- Carries the steered drive unit of a towing tractor, which hangs below it. One per vehicle.
- Datum: the steering axis; x to the left, y rearward; heights from the floor.
- Fits between side walls at x ±245 and a rear wall at y 280. It goes in from the front after these are welded.
- Bears up against five cleats, 20 mm thick, undersides 492 mm high: middles at x ±230, y -75 and 165, and at x 20, y 265. Each has two 11 mm holes, 70 mm either side of its middle.
- Below: a bearing seat ring of 210 mm, its top face 481 mm high, with a 150 mm spigot and twelve M10 on a 184 mm circle.
- Above: a steering gearbox (80 mm spigot, four screws on 100 mm) at y 198, and an encoder (76 mm spigot, four M4 on a 72 mm square) at x 160, y 116. Both pinions mesh with a gear on the steering axis.
- Also a 120 mm fan (four M4 on a 105 mm square) at x -150, y 200, two stop posts at x ±193, y 45, and an M12 switch at y -185.
- Load: 4.7 kN upward; 2.8 kN of drive force at floor level.

Two pinions have to mesh with one gear, so what counts is the distance between three bores. I laser cut the plate from 12 mm S235, then mill the 150, 80 and 76 mm bores and the ring's seat in one set-up. The seat is a recess 212 mm wide and 1 mm deep in the underside.

Welding the deck in would pull those bores. It is therefore screwed up, with ten M10 threads under the cleats' holes. The wheel's load presses it against the cleats, so the screws don't carry the tractor's weight. M10 x 30 screws through a 20 mm cleat leave 10 mm of thread in the plate.

The plate is 488 mm wide between walls 490 mm apart and stops 1 mm short of the rear wall, so it slides in after welding. The fan's 112 mm opening and the holes for posts, switch and screws complete it.

CAD program (build123d, mm):

```python
"""Deck. The bearing's seat and the three bores are cut in one set-up. The deck is bolted in, so that no weld pulls them.
Here y counts from the vehicle's nose, so the steering axis stands at y 500; z counts from the floor."""

import math
from build123d import *

HEAVY = 12
STEER_Y = 500
TOWER_X = 245
TOWER_Y = 292
BULKHEAD_Y = 780
DECK_Z = 480
DECK_TOP = DECK_Z + HEAVY
CLEAT, CLEAT_HOLES, DECK_PLAY = (200, 30, 20), [(-70, 0), (70, 0)], 1  # the wheel's load presses the deck up against five cleats
CLEATS = [*(Location((side * (TOWER_X - CLEAT[1] / 2), y, DECK_TOP), (0, 0, 90)) for side in (1, -1) for y in (425, 665)), Location((20, BULKHEAD_Y - CLEAT[1] / 2, DECK_TOP))]
DECK_SCREWS = [tuple((cleat * Pos(hole)).position)[:2] for cleat in CLEATS for hole in CLEAT_HOLES]
SEAT_D, SEAT_PILOT, SEAT_SINK, GEARBOX_PILOT, ENCODER_PILOT = 210, 150, 1, 80, 76
FAN_AT = (-150, 700)
SLEW = (3, 22, 110)
SLEW_CENTRES = SLEW[0] * (SLEW[1] + SLEW[2]) / 2
RING_PCD = (184, 270)
STOP_R = 198
STOP_ANGLE = 13
ENCODER_ANGLE = 36
GEARBOX_PCD = 100
CLEAR = {3: 3.4, 4: 4.5, 5: 5.5, 6: 6.6, 8: 9, 10: 11, 12: 13.5, 16: 17.5}
X, Y, Z = Vector(1, 0, 0), Vector(0, 1, 0), Vector(0, 0, 1)
FOOT = (Align.CENTER, Align.CENTER, Align.MIN)


def outline(corners):
    """A face through corners (u, v) or (u, v, radius)."""
    spans = []
    for before, corner, after in zip([corners[-1], *corners], corners, [*corners[1:], corners[0]]):
        p = Vector(*corner[:2])
        if len(corner) < 3 or not corner[2]:
            spans.append((p, None, p))
            continue
        a, b = (Vector(*before[:2]) - p).normalized(), (Vector(*after[:2]) - p).normalized()
        half, r = math.acos(a.dot(b)) / 2, corner[2]
        spans.append((p + a * (r / math.tan(half)), p + (a + b).normalized() * (r / math.sin(half) - r), p + b * (r / math.tan(half))))
    edges = []
    for (start, mid, end), (onward, _, _) in zip(spans, [*spans[1:], spans[0]]):
        edges += [Edge.make_three_point_arc(start, mid, end)] if mid else []
        edges += [Edge.make_line(end, onward)] if (onward - end).length > 1e-6 else []
    return Face(Wire(edges))


def window(u0, u1, v0, v1, r=0):
    return outline([(u0, v0, r), (u1, v0, r), (u1, v1, r), (u0, v1, r)])


def prism(face, axis, start, end, mode=Mode.ADD):
    """Extrudes a face along x (it is drawn in y, z), y (in x, z) or z (in x, y)."""
    plane, way = {"x": (Plane.YZ, X), "y": (Plane.XZ, Y), "z": (Plane.XY, Z)}[axis]
    extrude(Location(way * start) * (plane * face), amount=end - start, dir=way, mode=mode)


def rounds(d, points, axis, start, end, mode=Mode.ADD):
    """Cylinders along an axis, at points drawn as for prism."""
    way = {"x": X, "y": Y, "z": Z}[axis]
    spots = [{"x": (start, u, v), "y": (u, start, v), "z": (u, v, start)}[axis] for u, v in points]
    with Locations(*[Plane(spot, z_dir=way * (end - start)) for spot in spots]):
        Cylinder(d / 2, abs(end - start), align=FOOT, mode=mode)


def holes(d, points, axis, start, end):
    rounds(d, points, axis, start, end, Mode.SUBTRACT)


def circle(pcd, count, start=0, centre=(0, 0)):
    return [(centre[0] + pcd / 2 * math.cos(a), centre[1] + pcd / 2 * math.sin(a)) for a in (math.radians(start + 360 * k / count) for k in range(count))]


def corners_of(half_u, half_v, centre=(0, 0)):
    return [(centre[0] + i * half_u, centre[1] + j * half_v) for i in (-1, 1) for j in (-1, 1)]


STEER_AT = (0, STEER_Y)
PINION_AT, HOME_AT = (0, STEER_Y + SLEW_CENTRES), (0, STEER_Y - 185)
ENCODER_AT = circle(2 * SLEW_CENTRES, 1, ENCODER_ANGLE, STEER_AT)[0]
STOP_POSTS = [circle(2 * STOP_R, 1, a, STEER_AT)[0] for a in (STOP_ANGLE, 180 - STOP_ANGLE)]
FAN_SCREWS = corners_of(52.5, 52.5, FAN_AT)
DECK_BORES = [(STEER_AT, SEAT_PILOT), (PINION_AT, GEARBOX_PILOT), (ENCODER_AT, ENCODER_PILOT)]

with BuildPart() as deck:
    through = ("z", DECK_Z, DECK_TOP)
    prism(window(DECK_PLAY - TOWER_X, TOWER_X - DECK_PLAY, TOWER_Y, BULKHEAD_Y - DECK_PLAY, 20), *through)
    holes(10, DECK_SCREWS, *through)
    for centre, d in DECK_BORES:
        holes(d, [centre], *through)
    holes(SEAT_D + 2, [STEER_AT], "z", DECK_Z, DECK_Z + SEAT_SINK)
    holes(CLEAR[10], circle(RING_PCD[0], 12, 15, STEER_AT) + STOP_POSTS, *through)
    holes(6, circle(GEARBOX_PCD, 4, 45, PINION_AT), *through)
    holes(4, corners_of(36, 36, ENCODER_AT), *through)
    holes(12, [HOME_AT], *through)
    holes(112, [FAN_AT], *through)
    holes(4, FAN_SCREWS, *through)

result = deck.part
```
